A servo motor's shaft turns at up to 2000 rpm, takes a belt pull of 4.4 kN at -42 mm and must survive a 69 Nm jam. Positions count from the mounting face toward the rear: a straight 35 mm end out to -79 with a 10 x 8 x 63 key centred at -42 and an M8 end thread; a 38 mm seal from -3 to 5; a 40 mm bore bearing from 10 to 33, to be held both ways; rotor end plates of 42 mm bore at 45 to 55 and 207 to 217, shrunk on from the rear, the front one over an 8 x 7 x 18 key, with a core of at least 42.2 mm bore between them; a 30 mm bore bearing from 244 to 260; and a coupling's expanding 12 mm spigot, entering from 264 to 250, give or take 0.25 mm. Yearly need: 6,000.

I turn it from C45 bar and grind the seats between centres, so that all of them share one axis. The M8 hole has a 60 degree mouth and the coupling bore a conical one; these are the two centres.

A 52 mm collar between 33 and 45 mm stops the front bearing on one side and the rotor core on the other. A circlip groove, 37.5 mm in diameter, holds the bearing's other side. It is the critical section: 4.4 kN x 52 mm / 5177 mm³ gives 44 MPa, or about 130 MPa with a notch factor of 3, which C45 stands in rotating bending. A 69 Nm jam adds only 8 MPa of shear in the 35 mm end.

The core seat is 42.08 mm, so the plates shrink on with 0.08 mm, and a 42.2 mm core still slides over it. Behind it the shaft drops to 37 mm, which forms the rear bearing's shoulder. The shaft ends at 262 mm and its bore is 15 mm deep, so the spigot can shift before it is tightened.

The model, in OpenSCAD:

```openscad
// Shaft.

$fn = 96;
eps = 0.01;

FRONT_L = 55;
STACK_L = 152;
STACK_Z = FRONT_L;
REAR_Z = FRONT_L + STACK_L;
PITCH = [[2, 0.4], [3, 0.5], [4, 0.7], [5, 0.8], [6, 1], [8, 1.25]];  // ISO 261
LEAD = 0.5;  // lead-in chamfers
SPIGOT_H = 3;
FRONT_BEARING = [40, 90, 23];  // 6308
FRONT_BEARING_Z = 10;
SEAL = [38, 58, 8];
RETAINER_Z = FRONT_BEARING_Z + FRONT_BEARING[2];
END_PLATE_T = 10;
SHAFT_D = 35;
SHAFT_L = 79;
END_THREAD = 19;
// DIN 332 D M8: the 60 degree centre that it is ground on, and the bore behind it
END_CENTRE_D = 12.2;
END_BORE_D = 8.4;
END_BORE_L = 6;
KEY = [10, 8, 63];
KEY_DEPTH = 5;
KEY_Z = -42;
SHAFT_COLLAR_D = 52;
CORE_SEAT_D = 42;
SHRINK = 0.08;  // the stainless end plates still grip when hot
NECK_D = 37;
CORE_KEY = [8, 7, 18];
CORE_KEY_DEPTH = 4;
JOURNAL_TIGHT = 0.01;  // every bearing has clearance C3, which its press fit doesn't use up
FRONT_CLIP = [37.5, 47, 1.75];  // DIN 471 40: groove, outside, thickness
REAR_BEARING = [30, 62, 16];  // 6206
REAR_BEARING_Z = 244;
SHAFT_END_Z = REAR_BEARING_Z + REAR_BEARING[2] + 2;
COUPLING_SPIGOT = [12, 14];
SHAFT_BORE_L = COUPLING_SPIGOT[1] + 1;  // the spigot slides in it until it is tightened, and so takes up the stack's tolerance

// What a drafted wall moves over its height.
function lean(height, angle) = height * tan(angle);

function drill_depth(size, thread) = thread + 3 * lookup(size, PITCH);

function reversed(points) = [for (i = [len(points) - 1 : -1 : 0]) points[i]];

// A round piece, from its corners [radius, z].
module turned(points) {
    rotate_extrude() polygon(points);
}

// A blind tapped hole, from z = 0 down.
module tapped(size, thread) {
    core = (size - lookup(size, PITCH)) / 2;
    depth = drill_depth(size, thread);
    turned([[0, eps], [size / 2, eps], [size / 2, -thread], [core, -thread], [core, -depth], [0, -depth]]);
}

module ring(bore, outside, thick) {
    linear_extrude(thick) difference() {
        circle(d = outside);
        circle(d = bore);
    }
}

// A keyway with round ends along the shaft, from its floor outward.
module keyway(key, floor_y, z) {
    translate([0, floor_y, z]) rotate([90, 0, 0])
        linear_extrude(SHAFT_COLLAR_D / 2) hull()
            for (side = [-1, 1])
                translate([0, side * (key[2] - key[0]) / 2]) circle(d = key[0]);
}

SEAL_Z = SEAL[2] - SPIGOT_H;
CORE_Z = STACK_Z - END_PLATE_T;
CORE_END_Z = REAR_Z + END_PLATE_T;
CLIP_GROOVE_Z = FRONT_BEARING_Z - FRONT_CLIP[2] - 0.1;
FRONT_JOURNAL_R = (FRONT_BEARING[0] + JOURNAL_TIGHT) / 2;
REAR_JOURNAL_R = (REAR_BEARING[0] + JOURNAL_TIGHT) / 2;
CORE_SEAT_R = (CORE_SEAT_D + SHRINK) / 2;
SHAFT_FRONT = [  // from the drive end to the collar
    [SHAFT_D / 2 - 1, -SHAFT_L],
    [SHAFT_D / 2, 1 - SHAFT_L],
    [SHAFT_D / 2, -SPIGOT_H - 3],
    [SEAL[0] / 2, -SPIGOT_H],
    [SEAL[0] / 2, SEAL_Z - 1],
    [FRONT_JOURNAL_R, SEAL_Z],
    [FRONT_JOURNAL_R, RETAINER_Z],
    [SHAFT_COLLAR_D / 2 - LEAD, RETAINER_Z],
    [SHAFT_COLLAR_D / 2, RETAINER_Z + LEAD],
    [SHAFT_COLLAR_D / 2, CORE_Z],
];
SHAFT_REAR = [  // from the coupling's end to the collar
    [REAR_JOURNAL_R - LEAD, SHAFT_END_Z],
    [REAR_JOURNAL_R, SHAFT_END_Z - 1],
    [REAR_JOURNAL_R, REAR_BEARING_Z],
    [NECK_D / 2 - LEAD, REAR_BEARING_Z],
    [NECK_D / 2, REAR_BEARING_Z - LEAD],
    [NECK_D / 2, CORE_END_Z + 7],
    [CORE_SEAT_R - LEAD, CORE_END_Z + 2],
    [CORE_SEAT_R, CORE_END_Z],
    [CORE_SEAT_R, CORE_Z],
];
CORE_KEY_Z = STACK_Z - CORE_KEY[2] / 2 - 0.3;  // it ends short of the laminations
SHAFT_BORE_R = COUPLING_SPIGOT[0] / 2;
CENTRE_HOLE_D = COUPLING_SPIGOT[0] + 2;
CENTRE_HOLE_Z = SHAFT_END_Z - (CENTRE_HOLE_D / 2 - SHAFT_BORE_R) / lean(1, 30);
SHAFT_BORE = [
    [0, SHAFT_END_Z + eps],
    [CENTRE_HOLE_D / 2, SHAFT_END_Z + eps],
    [CENTRE_HOLE_D / 2, SHAFT_END_Z],
    [SHAFT_BORE_R, CENTRE_HOLE_Z],
    [SHAFT_BORE_R, SHAFT_END_Z - SHAFT_BORE_L],
    [SHAFT_BORE_R - 0.1, SHAFT_END_Z - SHAFT_BORE_L],
    [SHAFT_BORE_R - 0.1, SHAFT_END_Z - SHAFT_BORE_L - 2],
    [0, SHAFT_END_Z - SHAFT_BORE_L - 2],
];
END_CENTRE_Z = (END_CENTRE_D - END_BORE_D) / 2 / lean(1, 30) - SHAFT_L;
END_CENTRE = [
    [0, -SHAFT_L - eps],
    [END_CENTRE_D / 2, -SHAFT_L - eps],
    [END_CENTRE_D / 2, -SHAFT_L],
    [END_BORE_D / 2, END_CENTRE_Z],
    [END_BORE_D / 2, END_BORE_L - SHAFT_L],
    [0, END_BORE_L - SHAFT_L],
];

module shaft() {
    difference() {
        turned(concat([[0, -SHAFT_L]], SHAFT_FRONT, reversed(SHAFT_REAR), [[0, SHAFT_END_Z]]));
        translate([0, 0, CLIP_GROOVE_Z])
            ring(FRONT_CLIP[0], SHAFT_COLLAR_D, FRONT_BEARING_Z - CLIP_GROOVE_Z);
        translate([0, 0, -SHAFT_L]) rotate([180, 0, 0]) tapped(8, END_THREAD);
        turned(END_CENTRE);
        keyway(KEY, KEY_DEPTH - SHAFT_D / 2, KEY_Z);
        keyway(CORE_KEY, CORE_KEY_DEPTH - CORE_SEAT_D / 2, CORE_KEY_Z);
        // Bore for the coupling's spigot; its mouth is the centre hole, and leads the spigot in
        turned(SHAFT_BORE);
    }
}

shaft();
```
